A rigid sail is made of two thin plastic skins round a mast. This part closes the foot and is the only place where the skins are fixed to the mast; higher up they slide as they warm.

- Datum: the mast's axis. The mast's socket is round, 60 mm outside.
- The skins' inside is a symmetric foil. Its nose is 185 mm ahead, and it is widest, 111 mm, about 26 mm behind the axis.
- The skins' lower rear corner is cut off; at the foot they end 285 mm behind the axis.
- Torque between skins and mast: up to 180 N m, when the drive slips.
- The sail floods and drains with each dive.
- Sea water and sun. One per vessel, 50 a year.

Everything this part does lies in its outline, so it is a flat plate, routed from 8 mm ABS, which bonds well to plastic skins. A laser would melt and char the edge that is to be glued, and ABS gives off poisonous fumes under it. Sunlight makes bare ABS brittle, so the underside is painted wherever no glue goes. The edge follows the inside of the skins and is glued to both all the way from the nose.

At worst all the torque passes through the glue round the mast's socket. On a 60 mm circle, 8 mm high, 180 N m gives 180,000 / (2π × 30² × 8) = 4 MPa, which a structural adhesive carries. The hole is 60.3 mm, so 0.15 mm is left all round for the glue.

The plate stops square, 273 mm behind the axis, 12 mm short of the cut corner. Two 20 mm holes, 85 mm ahead of the axis and 150 mm behind it, let water in and out at the lowest point of the upright sail.

The part in build123d (millimetres):

```python
"""Root rib."""

from functools import cache
from build123d import *

SPAN = 2500
KNEE = 1290
LEADING_EDGE, CHORD, TIP_CHORD, THICKNESS, WING_WALL = 187, 710, 460, 0.16, 1.5
CLIP_X = -285
SPAR_D = 50
SPAR_SOCKET = 60
NOSE_LAP = 22
RIB_PLAY = 0.8
RIB_THICK = 8
UPPER_RIBS = (1700, 2100, SPAN - 8)
X = Vector(1, 0, 0)
Z = Vector(0, 0, 1)


def slab(x0, x1, y0=-600, y1=600, z0=1000, z1=2000):
    return Solid.make_box(x1 - x0, y1 - y0, z1 - z0, Plane((x0, y0, z0)))


def curve(points):
    return Edge.make_line(*points) if len(points) == 2 else Edge.make_bezier(*points)


def corner(a, way_a, b, way_b, full):
    """Control points of a round corner from a to b; full is 0.55 for an ellipse and 1 for nearly square."""
    apex = a + way_a * ((b - a).cross(way_b).Z / way_a.cross(way_b).Z)
    return [a, a + (apex - a) * full, b + (apex - b) * full, b]


def cut_face(solid, plane):
    """The solid's section in that plane, in the plane's own coordinates."""
    face = (solid & Face.make_rect(9000, 9000, plane)).faces().sort_by(SortBy.AREA)[-1]
    return plane.to_local_coords(face)


def wing_section(z, out):
    """The port half of the foil at height z, grown by out, and carried on 8 past the middle plane."""
    chord = CHORD + (TIP_CHORD - CHORD) * max(z - KNEE, 0) / (SPAN - KNEE)
    rise, fall = Vector(-0.06, 1), Vector(-0.44, -THICKNESS / 2).normalized()
    nose, crest = Vector(LEADING_EDGE + out, 0), Vector(LEADING_EDGE - 0.3 * chord, THICKNESS * chord / 2 + out)
    tail = Vector(LEADING_EDGE - chord, 0) + Vector(fall.Y, -fall.X) * out
    start, end = nose - rise * (8 + out), tail + fall * ((8 + out + tail.Y) / -fall.Y)
    curves = [[start, nose], corner(nose, rise, crest, -X, 0.56 + 4.5 * out / chord), corner(crest, -X, tail, fall, 0.62), [tail, end], [end, start]]
    return Wire([curve([p + Z * z for p in c]) for c in curves])


@cache
def wing_body(out=0):
    return Solid.make_loft([wing_section(z, out) for z in (-20, KNEE, SPAN + 20)], ruled=True)


def wing_outline(plane, out=-WING_WALL):
    """The whole foil in a plane across the wing."""
    half = cut_face(wing_body(out) & slab(-700, 300, 0, 100, -30, 2600), plane)
    flank = [edge for edge in half.edges() if abs(edge.center().Y) > 0.01]
    return Face(Wire([*flank, *(edge.mirror(Plane.XZ) for edge in flank)]))


@cache
def make_rib(z):
    """The rib whose underside is at height z; the lowest and the highest close the wing."""
    outline = wing_outline(Plane.XY.offset(z + RIB_THICK))
    back, closes = outline.bounding_box().min.X + 30, z in (0, UPPER_RIBS[-1])
    with BuildPart() as part:
        with BuildSketch():
            add(outline)
            with Locations((max(back, CLIP_X + 12) if z == 0 else back, 0)):
                Rectangle(400, 200, align=(Align.MAX, Align.CENTER), mode=Mode.SUBTRACT)
            if not closes:
                with Locations((LEADING_EDGE - NOSE_LAP - 1, 0)):
                    Rectangle(50, 200, align=(Align.MIN, Align.CENTER), mode=Mode.SUBTRACT)
            Circle((SPAR_SOCKET + 0.3 if z == 0 else SPAR_D + RIB_PLAY) / 2, mode=Mode.SUBTRACT)
            for x, d in ((85, 20), (-150, 20)) if closes else ((85, 44), (-90, 50), (-165, 40)):
                with Locations((x, 0)):
                    Circle(d / 2, mode=Mode.SUBTRACT)
        extrude(amount=RIB_THICK, dir=Z)
    return part.part


result = make_rib(0)
```
